- Holds a small photo eye behind a conveyor's side rail, so that it sees cartons passing on the belt.
- Datum: the axis of an M4 screw through the rail. The rail is 20 mm high, 10 each side of this axis, and the tab lies on its flat rear face.
- The eye has an M12 x 1 thread and weighs 25 g. Its nut, 18 across flats, sits on the rail's side of the tab. The eye looks square to the rail, under its lower edge.
- The rail is set by hand for each carton. At its lowest the moving belt is 33 mm below the datum; nothing may touch it.
- Dry indoor air with board dust.
- 90 a year.

The eye has to sit low enough for its nut to miss the rail, yet the tab must stay off the belt. The nut's corners reach 10.4 mm from its axis and the rail 10 mm below the screw, so the axes need at least 20.4 mm; I take 21. Another 10 mm of plate below the eye's axis ends the tab 31 mm down, 2 mm above the belt at the lowest setting. The nut's corners may come 0.4 mm lower.

It is a flat piece, 41 x 24 x 2 mm, laser-cut from stainless 304. It needs no bend and no coating. With only 25 g to carry, 2 mm is ample. The holes are 4.5 mm for the screw and 12.5 mm for the eye, and the corners are rounded to 3 mm.

One screw means that the tab can be knocked round, so the eye's aim is checked whenever the rail is moved.

CAD program (CadQuery, mm):

```python
"""Eye tab. The origin is on the M4 screw's axis, at the rail's rear face; in use x points down, to the eye, and z away from the rail."""

import cadquery as cq

CLEAR = {3: 3.4, 4: 4.5, 5: 5.5, 6: 6.6, 8: 9, 10: 11, 12: 13}  # ISO 273 clearance holes
SENSOR_D = 12
EYE_TAB = (24, 2)
EYE_REACH = 21

wide, thick = EYE_TAB
result = (
    cq.Workplane("XY")
    .box(EYE_REACH + 20, wide, thick, centered=(False, True, False))
    .translate((-10, 0, 0))
    .edges("|Z")
    .fillet(3)
)
result = result.cut(cq.Workplane("XY").circle(CLEAR[4] / 2).extrude(thick))
result = result.cut(cq.Workplane("XY").center(EYE_REACH, 0).circle((SENSOR_D + 0.5) / 2).extrude(thick))
```
